Under a drone's tray hangs a cage for a fire extinguisher, and this piece is its backbone between the tray and two hoops of 150 mm diameter, whose tops are 15 mm below the tray. Along it, from the front, the tray has 4.5 mm holes on the centreline at 40, 104, 132, 227 and 245 mm. The last four line up with holes in the hoops; the one at 40 mm holds the rail to the tray before the hoops go on. Flat end frames close the cage at 0 and 278 mm, each with two 3.4 mm holes 12 mm either side of the centreline and 7.5 mm below the tray. There is room for 44 mm of width, centred, as the tray's slots for the battery straps begin 22 mm outboard of the centreline. A hard landing pulls the loaded cage down with 0.8 kN. Weight counts, as it flies outdoors; 120 are wanted a year.

The neighbours fix the length at 278 mm and the height at 15 mm. A solid bar 40 mm wide would weigh 450 g, so most of it is milled away from below, which leaves about 180 g.

The top stays closed at 2.5 mm and lies flat on the tray; the side walls are 2.5 mm too. Metal is kept where a bolt clamps through: an 11 mm boss at 40 mm, and a long boss round each pair of hoop bolts. Without them, tightening would pull the thin top down. The boss at 40 mm is threaded M4, so one screw from above hangs the rail while the hoops are fitted. The other four holes are 4.5 mm clearance.

Both ends are solid for 13 mm, enough for M3 threads 8 mm deep for the frames.

Flat 6061 bar suits this: sawn, hollowed in one set-up with 5.2 mm corners for a 10 mm cutter, tapped at the ends in a jig, and anodised.

The model, in build123d:

```python
"""Cage rail. x runs aft from the front end at -140; z runs up from the hoops' side at 0 to the tray at 15."""

from build123d import *

PITCH = {3: 0.5, 4: 0.7, 5: 0.8, 6: 1, 12: 1.5, 14: 1.5, 16: 1.5, 30: 1.5}
CLEAR = {3: 3.4, 4: 4.5, 5: 5.5, 6: 6.6}
CORNER_10 = 5.2
CAGE_FRONT = -140
CAGE_REAR = 138
BAND_X = -22
SHROUD_W = 60
BAND_HOLES, SHROUD_HOLES = (-14, 14), (-21, -3)
SHROUD_X = CAGE_REAR - SHROUD_W / 2
RAIL_W, RAIL_H, RAIL_WALL, RAIL_END, RAIL_BOSS, RAIL_SCREW_X, RAIL_END_Y = 40, 15, 2.5, 13, 11, -100, 12
RAIL_BOLTS = [BAND_X + x for x in BAND_HOLES] + [SHROUD_X + x for x in SHROUD_HOLES]
LOW = (Align.CENTER, Align.CENTER, Align.MIN)
PX = (1, 0, 0)
NX = (-1, 0, 0)
PZ = (0, 0, 1)


def at(point, way=PZ):
    """A place at point, with its z along way."""
    return Location(Plane(point, z_dir=way))


def block(x0, x1, y0, y1, z0, z1, mode=Mode.ADD):
    with Locations((x0, y0, z0)):
        Box(x1 - x0, y1 - y0, z1 - z0, align=Align.MIN, mode=mode)


def boss(d, point, way, length, mode=Mode.ADD):
    with Locations(at(point, way)):
        Cylinder(d / 2, length, align=LOW, mode=mode)


def drill(d, point, way, depth, tip=False):
    boss(d, point, way, depth, Mode.SUBTRACT)
    if tip:
        with Locations(at(Vector(point) + Vector(way) * depth, way)):
            Cone(d / 2, 0, 0.3 * d, align=LOW, mode=Mode.SUBTRACT)


def tap(m, point, way, depth):
    """A blind thread, drilled three pitches deeper."""
    drill(m, point, way, depth)
    drill(m - PITCH[m], point, way, depth + 3 * PITCH[m], tip=True)


def holes(d, points):
    with Locations(*points):
        Circle(d / 2, mode=Mode.SUBTRACT)


SIDES = (-1, 1)
CAGE_L = CAGE_REAR - CAGE_FRONT

with BuildPart() as rail:
    block(CAGE_FRONT, CAGE_REAR, -RAIL_W / 2, RAIL_W / 2, 0, RAIL_H)
    with BuildSketch():  # hollow from below
        with Locations(((CAGE_FRONT + CAGE_REAR) / 2, 0)):
            RectangleRounded(CAGE_L - 2 * RAIL_END, RAIL_W - 2 * RAIL_WALL, CORNER_10)
        holes(RAIL_BOSS, [(RAIL_SCREW_X, 0)])
        for a, b in (RAIL_BOLTS[:2], RAIL_BOLTS[2:]):
            with Locations(((a + b) / 2, 0)):
                SlotCenterToCenter(b - a, RAIL_BOSS, mode=Mode.SUBTRACT)
    extrude(amount=RAIL_H - RAIL_WALL, mode=Mode.SUBTRACT)
    drill(4, (RAIL_SCREW_X, 0, 0), PZ, RAIL_H)
    for x in RAIL_BOLTS:
        drill(CLEAR[4], (x, 0, 0), PZ, RAIL_H)
    for side in SIDES:
        tap(3, (CAGE_FRONT, side * RAIL_END_Y, RAIL_H / 2), PX, 8)
        tap(3, (CAGE_REAR, side * RAIL_END_Y, RAIL_H / 2), NX, 8)

result = rail.part
```
